- Task: hold the pulling end of a Bowden wire on a leg brace, and turn its swivel to follow the wire.
- Datum: the swivel's axis; z along the wire, positive away from the pull.
- Swivel: a 15 mm barrel with a 6 mm cross hole, countersunk at 90° to 9 mm on the +z side.
- Wire: 1.5 mm braided fibre, easily cut by edges. It ends in a spliced eye, whose two legs lie side by side; the splice itself is 2.1 mm thick and slides through.
- Thimble in the eye: 4.8 mm across, with a 1.6 mm groove over its end face. It bears on the anchor at +z.
- Room: on the −z side a facing tube comes as near as 31 mm to the datum.
- Pull: up to 720 N, sheath friction not counted.
- Indoors, unlubricated. Two per year.

The wire must turn the swivel without being bent over an edge, so the anchor is a tube with a long nose. At 28 mm the nose gives the wire a good lever and still passes the facing tube by 3 mm. Its mouth flares to 5 mm in a 60° cone. A plain cone would meet the bore in a sharp corner of 30°, and the wire leans there as it turns the swivel, so that corner is rounded to a radius of 3 mm and polished. At the thimble's end the eye's legs spread, and a small cone would put sharp corners under them too: there the bore ends in a polished round of 1.5 mm radius, no less than the wire's thickness. It starts flush with the bore and opens to 4 mm at the end face, so that the legs stay clear of its rim.

The bore is 3.2 mm, since two legs of 1.5 lie abreast in it; the splice passes too. With the round out to 4 mm, the thimble has about 4.2 mm² to bear on: 720 / 4.2 = 171 MPa, about 0.7 of what 6061 yields at.

The shank is 0.03 mm over the swivel's hole and is pressed in. A 9 mm head with a 90° cone seats in the countersink, so the pull goes through the cone and not the press fit. The nose is 5.8 mm, so it slips through the hole first. All of it is round, and is turned from bar.

CAD program (build123d, mm):

```python
"""Wire anchor. The wire and its splice slide through it, and the thimble bears on the head."""

import math
from build123d import *

EDGE = 0.5  # lead-in chamfers
SWIVEL_D = 15
GUIDE_HOLE, GUIDE_PRESS, GUIDE_HEAD_D = 6, 0.03, 9  # the anchor is a tube, pressed through the swivel up to its head
NOSE, NOSE_D, NOSE_FLARE_D = 28, 5.8, 5  # the lever by which the wire turns its swivel, and the flared mouth
ANCHOR_END = 11
ANCHOR_BORE = 3.2
ANCHOR_MOUTH_D = 4
NOSE_ROUND, MOUTH_ROUND = 3, 1.5  # polished: the wire leans on the first, and its eye's legs spread over the second


def turned(points, arc):
    """A solid of revolution about z from (diameter, z) corners, closed by an arc through three more points."""
    with BuildPart(mode=Mode.PRIVATE) as part:
        with BuildSketch(Plane.XZ) as profile:
            with BuildLine():
                ThreePointArc(*[(d / 2, z) for d, z in arc])
                Polyline(*[(d / 2, z) for d, z in [arc[-1], *points, arc[0]]])
            make_face()
            fillet(profile.vertices().group_by(Axis.X)[0].sort_by(Axis.Y)[:1], NOSE_ROUND)  # where the flare meets the bore
        revolve(axis=Axis.Z)
    return part.part


def cone_depth(mouth, bore, angle=60):
    return (mouth - bore) / 2 / math.tan(math.radians(angle / 2))


def guide_outside(end):
    """Diameter and z from a tube's nose to its head; z = 0 on the swivel's axis."""
    shank, side = GUIDE_HOLE + GUIDE_PRESS, SWIVEL_D / 2
    return [(NOSE_D, -NOSE), (NOSE_D, -side - EDGE), (shank, -side), (shank, side - (GUIDE_HEAD_D - shank) / 2), (GUIDE_HEAD_D, side), (GUIDE_HEAD_D, end)]


end = ANCHOR_END
bore = ANCHOR_BORE
opening = math.acos(1 - (ANCHOR_MOUTH_D - bore) / 2 / MOUTH_ROUND)  # how far the round turns outward from the bore
mouth = [(bore + 2 * MOUTH_ROUND * (1 - math.cos(a)), end + MOUTH_ROUND * (math.sin(a) - math.sin(opening))) for a in (opening, opening / 2, 0)]

body = turned([(bore, cone_depth(NOSE_FLARE_D, bore) - NOSE), (NOSE_FLARE_D, -NOSE), *guide_outside(end)], mouth)
with BuildPart() as tube:
    add(body)

result = tube.part
```
